- Feeler on the inboard side of a vehicle's left lifting beam: a rack presses it down, and a sensor sees it. 20 a year.
- Datum: its pivot; u toward the beam's near end, w inboard from the flap's outer face, z up.
- Pivot: bush 12 mm in diameter. The beam's top is at z 40 and its end at u 291.
- Free, the flap tilts 5.5° up toward the beam's end and must stand several millimetres above the beam. It can swing down 4°.
- Inductive sensor, range 8 mm on all metals, looking up: centre u 207, w 31, face at z -19. The gap must be well inside 8 mm under a rack and well beyond it without.
- Upright guide pin, 8 mm neck, at u 221, w 13, with a spring of about 10 N pushing up from below.
- A grommet on the beam comes within 0.5 mm of the flap's outer face.
- The beam carries the rack; the flap feels only the spring.

Racks will rub paint or zinc off this edge, so I use stainless sheet. With only 10 N on it, 1.9 mm is stiff enough once folded, and one bend makes both the upright feeler and the lip for spring and sensor.

The top edge is a shallow roof, 35 mm above the pivot at u 130 and 21 mm at both ends. Tilted 5.5°, it stands about 7 mm above the beam. A rack that sits on the beam pushes it down to about 2.2°.

The lip's underside is 23 mm below the pivot. Over the sensor that gives a gap of 16 mm free and 4 mm pressed, on either side of the 8 mm range. The lip is 35 mm wide, 4 mm past the sensor's middle.

The pivot hole is 12.3 mm. The guide pin passes through a slot of 11 x 8.6, long along the flap, because the lip shifts lengthwise as it tilts while the pin stays upright.

CAD program (OpenSCAD, mm):

```openscad
// Left flap, drawn level, without its tilt. The origin is the brief's datum: u runs along -Y, w along +X.

$fn = 96;
eps = 0.01;

THIN = 1.9;
EDGE_BREAK = 0.3;  // on cut edges that a hand meets
POST_X = 348;
BEAM_W = 120.65;
BEAM_IN = POST_X - BEAM_W / 2;
FLAP_Y = -1534;
FLAP_DROP = 23;
FLAP_LIP = 35;
FLAP_GAP = 2.5;
FLAP_OUTLINE = [[11, -30], [11, 21, 4], [-130, 35], [-277, 21, 6], [-277, -30]];
FLAP_PIN = [272, -1755];
FLAP_PIN_NECK = 8;

back = FLAP_OUTLINE[0][0];
front = FLAP_OUTLINE[len(FLAP_OUTLINE) - 1][0];
bend = 2 * THIN;  // outer radius of the fold

function xy(c) = [c[0], c[1]];
function unit(v) = v / norm(v);

// The arc that rounds corner p between its neighbours a and b, counterclockwise.
function fillet(a, p, b, r, n = 24) =
    let (u = unit(a - p), v = unit(b - p),
         half = acos(u * v) / 2,
         centre = p + unit(u + v) * r / sin(half),
         start = atan2(u[0], -u[1]))
    [for (i = [0:n])
        let (angle = start + (180 - 2 * half) * i / n)
        centre + r * [cos(angle), sin(angle)]];

// A polygon; a third number rounds its corner.
module outline(corners) {
    n = len(corners);
    polygon([for (i = [0:n - 1])
        let (c = corners[i])
        each len(c) > 2
            ? fillet(xy(corners[(i + n - 1) % n]), xy(c), xy(corners[(i + 1) % n]), c[2])
            : [c]]);
}

// A convex plate with the edges of both faces chamfered.
module plate(t, size) {
    hull() {
        linear_extrude(t) offset(delta = -size) children();
        translate([0, 0, size]) linear_extrude(t - 2 * size) children();
    }
}

module wall() {
    intersection() {
        rotate([90, 0, 90]) plate(THIN, EDGE_BREAK) outline(FLAP_OUTLINE);
        translate([-1, front - 1, bend - FLAP_DROP - eps])
            cube([THIN + 2, back - front + 2, 100]);
    }
}

module lip() {
    intersection() {
        translate([0, 0, -FLAP_DROP])
            plate(THIN, EDGE_BREAK)
                translate([0, front]) square([FLAP_LIP, back - front]);
        translate([bend - eps, front - 1, -FLAP_DROP - 1])
            cube([FLAP_LIP, back - front + 2, THIN + 2]);
    }
}

module fold() {
    length = back - front;
    e = EDGE_BREAK;
    translate([bend, back, bend - FLAP_DROP])
        rotate([90, 0, 0]) rotate([0, 0, 180])
            rotate_extrude(angle = 90)
                polygon([
                    [THIN + e, 0], [bend - e, 0],
                    [bend, e], [bend, length - e],
                    [bend - e, length], [THIN + e, length],
                    [THIN, length - e], [THIN, e]
                ]);
}

// A slot along Y through a plate that stands on z = 0, chamfered on both faces.
module slot(length, width, t, size) {
    r = width / 2;
    module ends() {
        hull()
            for (y = [-1, 1])
                translate([0, y * (length - width) / 2, 0]) children();
    }
    ends() translate([0, 0, -eps]) cylinder(r = r, h = t + 2 * eps);
    ends() translate([0, 0, -eps])
        cylinder(r1 = r + size + eps, r2 = r, h = size + eps);
    ends() translate([0, 0, t - size])
        cylinder(r1 = r, r2 = r + size + eps, h = size + eps);
}

module left_flap() {
    difference() {
        union() {
            wall();
            fold();
            lip();
        }
        translate([-eps, 0, 0]) rotate([0, 90, 0])
            cylinder(d = 12.3, h = THIN + 2 * eps);
        translate([BEAM_IN - FLAP_PIN[0] - FLAP_GAP, FLAP_PIN[1] - FLAP_Y + 0.5, -FLAP_DROP])
            slot(11, FLAP_PIN_NECK + 0.6, THIN, EDGE_BREAK);
    }
}

left_flap();
```
